- One half of the frame that carries a stabilised camera under a drone's nose. It holds the tilt motor and takes the roll motor's drive.
- Datum: where the tilt and roll axes cross; x to port, y aft, z up.
- Tilt motor: 15 mm across, 6.5 mm long, mounting face at x = 20.4 and facing outward; two M1.6 threads 3.8 mm above and below its axis.
- Roll motor's shaft: on the y axis, 4.6 mm, with flats 3.7 mm apart facing port and starboard, from y = 21.1 to 23.2. It must not slip at 12 N mm.
- The other half meets this one at x = 0, with fixing points at y = 20.2, z = ±10.6.
- The camera is 13.2 mm wide to either side and sweeps a 13 mm radius.
- Thin motor leads run from the tilt motor to the roll shaft.
- Yoke and camera together weigh about 20 g. 50,000 a year.

With 20 g to carry, strength is no issue; the shaft grip is. A round hole could slip, so each half has a jaw that bears on one flat. This half is cut back 0.3 mm round the shaft, and the two screws draw the jaws shut before the halves touch there.

It is an ABS moulding with 1.1 mm walls, open toward the centre. A round housing of 9.8 mm radius leaves about 1 mm round the tilt motor. The motor seats on a floor at x = 20.4, and its screws come from outside into a shallow dish.

The inner edge is at x = 13.6, 0.4 mm clear of the camera. The hollow bar behind starts almost 16 mm aft of the tilt axis, beyond the camera's sweep. A slot between housing and bar lets the motor leads through to the roll shaft.

The part in build123d (millimetres):

```python
"""Left yoke. The origin is the brief's, but here x points aft, y up and z outward to port. With left = False the program makes the other half, the right yoke, for which y points down and z outward to starboard."""

import math
from build123d import *

WALL = 1.2
RIB = 1.0  # at its tip
DRAFT = 1.0
RIB_DRAFT = 0.6
LEAD_IN = 0.3
BOSS = 4.0
TINY_PILOT = 1.1
TINY_CLEAR = 1.6
TINY_BOSS = 3.4
GRIP = 1.3  # plastic under a screw's head
TILT_RANGE = (-30, 100)
TILT_TAB = (5.5, 7.8)
TAB_THICK = 1.4
YOKE_IN, YOKE_OUT, YOKE_R = 13.6, 22.5, 9.8
BAR_FRONT, BAR_BACK, BAR_HALF = 16.5, 23.2, 8.2  # behind the tilt axis
YOKE_DISH, YOKE_FLOOR = 12, 20.4
YOKE_SEAM, YOKE_NOTCH = 16.5, (5.5, 10)
YOKE_SCREWS = [(20.2, 10.6), (20.2, -10.6)]
GM_HOLES = 3.8
GM_SHAFT = 4.6
GM_FLATS = 3.7
SLIT = 0.3  # stays open between the halves that clamp those flats
IDLER, IDLER_X = (6, 10, 3), 9.1  # ball bearing MR106ZZ


def oblong(x0, x1, y0, y1, radius=0.0):
    return [(x0, y0, radius), (x1, y0, radius), (x1, y1, radius), (x0, y1, radius)]


def slope(height, degrees):
    return abs(height) * math.tan(math.radians(degrees))


def outline(corners, inset=0.0, z=0.0):
    """The closed wire through corners at height z, moved inward by inset."""
    points = [Vector(c[0], c[1], z) for c in corners]
    hand = math.copysign(1, sum(a.cross(b).Z for a, b in zip(points, points[1:] + points[:1])))
    bends = []
    for k, point in enumerate(points):
        come, go = (point - points[k - 1]).normalized(), (points[(k + 1) % len(points)] - point).normalized()
        point = point + Vector(-come.Y - go.Y, come.X + go.X) * (hand * inset / (1 + come.dot(go)))
        if len(corners[k]) > 2 and corners[k][2]:
            radius = max(corners[k][2] - inset * math.copysign(1, hand * come.cross(go).Z), 0.25)
            half = math.radians(come.get_angle(go)) / 2
            reach = radius * math.tan(half)
            bends.append((point - come * reach, point + (go - come).normalized() * (radius / math.cos(half) - radius), point + go * reach))
        else:
            bends.append((point,))
    edges = []
    for bend, following in zip(bends, bends[1:] + bends[:1]):
        if len(bend) > 1:
            edges.append(Edge.make_three_point_arc(*bend))
        edges.append(Edge.make_line(bend[-1], following[0]))
    return Wire(edges)


def blend(levels, inset=0.0, ruled=True):
    """A loft through (z, corners) levels."""
    return Solid.make_loft([outline(corners, inset, z) for z, corners in levels], ruled)


def prism(corners, z0, z1, draft=DRAFT, inset=0.0):
    """The outline holds at z0 and narrows by draft toward z1."""
    if not draft:
        return Solid.extrude(Face(outline(corners, inset, z0)), (0, 0, z1 - z0))
    return Solid.make_loft([outline(corners, inset, z0), outline(corners, inset + slope(z1 - z0, draft), z1)], True)


def post(at, z0, z1, d, draft=0.0):
    """A round of diameter d at z0, narrowing by draft toward z1."""
    base = Plane((at[0], at[1], z0), x_dir=(0.6, 0.8, 0), z_dir=(0, 0, z1 - z0))
    return Solid.make_cone(d / 2, d / 2 - slope(z1 - z0, draft), abs(z1 - z0), base) if draft else Solid.make_cylinder(d / 2, abs(z1 - z0), base)


def turned(at, profile):
    """A solid of revolution about the upright through at; profile is (radius, z)."""
    return Solid.revolve(Face(Wire.make_polygon([(at[0] + 0.6 * r, at[1] + 0.8 * r, z) for r, z in profile])), 360, Axis((at[0], at[1], 0), (0, 0, 1)))


def spigot(at, tip, root, d):
    """A round with a lead-in at its tip."""
    lead = math.copysign(LEAD_IN, root - tip)
    return turned(at, [(0, tip), (d / 2 - LEAD_IN, tip), (d / 2, tip + lead), (d / 2, root), (0, root)])


def boss(at, tip, root, d=BOSS, draft=RIB_DRAFT):
    """A drafted boss of diameter d at its tip."""
    return post(at, tip, root, d, -draft)


def rib(a, b, tip, root, thick=RIB, draft=RIB_DRAFT):
    """A drafted rib from a to b, of that size at its tip."""
    a, b = Vector(a[0], a[1]), Vector(b[0], b[1])
    side = Vector(a.Y - b.Y, b.X - a.X).normalized() * (thick / 2)
    return prism([(p.X, p.Y) for p in (a - side, b - side, b + side, a + side)], tip, root, -draft)


def block(x0, x1, y0, y1, z0, z1):
    return Solid.make_box(abs(x1 - x0), abs(y1 - y0), abs(z1 - z0), Plane((min(x0, x1), min(y0, y1), min(z0, z1))))


def yoke_body(inset=0.0):
    def housing(z, more):
        r, end = YOKE_R - inset - more, BAR_FRONT + 1 - 1.75 * inset - more
        return Wire([Edge.make_three_point_arc((0, r, z), (-r, 0, z), (0, -r, z)),
                     *Wire.make_polygon([(0, -r, z), (end, -r, z), (end, r, z), (0, r, z)], close=False).edges()])

    top = YOKE_OUT - inset
    arm = Solid.make_loft([housing(YOKE_IN - bool(inset), 0), housing(top - 1, slope(top - YOKE_IN, DRAFT)), housing(top, 0.9)], True)
    lean = slope(top, RIB_DRAFT)
    bar = blend([(-bool(inset), oblong(BAR_FRONT - 0.55, BAR_BACK, -BAR_HALF, BAR_HALF, 1.2)),
                 (top, oblong(BAR_FRONT - 0.55 + (lean if inset else -lean), BAR_BACK - lean, lean - BAR_HALF, BAR_HALF - lean, 1.2))], inset)
    return arm, bar


def shaft_seat(x0, x1):
    """Round a gimbal motor's shaft; the jaws bear on its two flats."""
    return along_x(x0, x1, GM_SHAFT + 0.04) & block(x0, x1, -5, 5, -GM_FLATS / 2, GM_FLATS / 2)


def yoke_jaw():
    return shaft_seat(BAR_BACK - 2.5, BAR_BACK + 1)


def yoke_slit():
    return block(BAR_FRONT + 1.2, BAR_BACK + 1, -15, 15, -1, SLIT)


def tilt_stops():
    """Ribs in the right yoke that the camera's tab meets at either end of its range."""
    ribs = [Rot(0, 0, -tilt) * rib((x, 0.5 - TILT_TAB[0]), (x, -YOKE_R - 1.5), YOKE_IN, YOKE_OUT - 1.05, WALL, 0.8)
            for tilt, x in zip(TILT_RANGE, (WALL / 2 + 0.03, -TAB_THICK - WALL / 2 - 0.03))]
    return [s & yoke_body(0.5)[0] for s in ribs]


def along_x(x0, x1, d):
    return Solid.make_cylinder(d / 2, x1 - x0, Plane((x0, 0, 0), x_dir=(0, 0.6, 0.8), z_dir=(1, 0, 0)))


left = True

with BuildPart() as half:
    add(yoke_body())
    if left:  # the seam round the motor's housing
        add(yoke_body(-0.2)[0] & block(-15, BAR_FRONT - 1, -15, 15, YOKE_IN, YOKE_SEAM))
    else:  # a notch in the upper edge
        add(block(*YOKE_NOTCH, -YOKE_R - 1, 1.2 - YOKE_R, YOKE_OUT - 0.8, YOKE_OUT + 1), mode=Mode.SUBTRACT)
    add([*yoke_body(1.1), prism(oblong(BAR_FRONT - 3, BAR_FRONT + 2, -1.5, 1.5), -1, YOKE_OUT - 1.1, RIB_DRAFT)], mode=Mode.SUBTRACT)  # with a slot for the leads
    add(post((0, 0), YOKE_FLOOR, YOKE_OUT - 0.5, YOKE_DISH + 2.2))
    add(post((0, 0), YOKE_OUT - 1, YOKE_OUT + 1, YOKE_DISH - 0.6, -17), mode=Mode.SUBTRACT)
    # jaws for the roll motor's shaft and lugs that draw them shut
    lug = SLIT + GRIP if left else 4.6
    add([blend([(0, oblong(BAR_BACK - 2, BAR_BACK - 0.6, -3.2, 3.2)), (YOKE_OUT - 0.5, oblong(BAR_BACK - 2.25, BAR_BACK - 0.6, -3.45, 3.45))]),
         *[s for x, y in YOKE_SCREWS for s in (boss((x, y), lug, 0, TINY_BOSS + 0.3, DRAFT), rib((x, y), (x, math.copysign(BAR_HALF - 0.6, y)), lug - 0.2, 0, 2.6))]])
    add([yoke_jaw(), *[post(at, -1, 6, TINY_CLEAR if left else TINY_PILOT) for at in YOKE_SCREWS]], mode=Mode.SUBTRACT)
    if left:  # the clamp's slit and the tilt motor's screws
        add([yoke_slit(), *[post((0, s * GM_HOLES), 18, 24, 1.8) for s in (1, -1)]], mode=Mode.SUBTRACT)
    else:  # slotted spigot for the idler bearing and the camera's leads, and the tilt stops
        add([boss((0, 0), IDLER_X + IDLER[2] + 0.05, YOKE_FLOOR + 0.5, IDLER[0] + 1, DRAFT), spigot((0, 0), IDLER_X, IDLER_X + IDLER[2] + 0.5, IDLER[0]),
             *tilt_stops()])
        add([post((0, 0), IDLER_X - 0.1, YOKE_FLOOR, 3.8, DRAFT), prism(oblong(0, 4.5, -1.2, 1.2), IDLER_X - 0.1, YOKE_FLOOR)], mode=Mode.SUBTRACT)

result = half.part
```
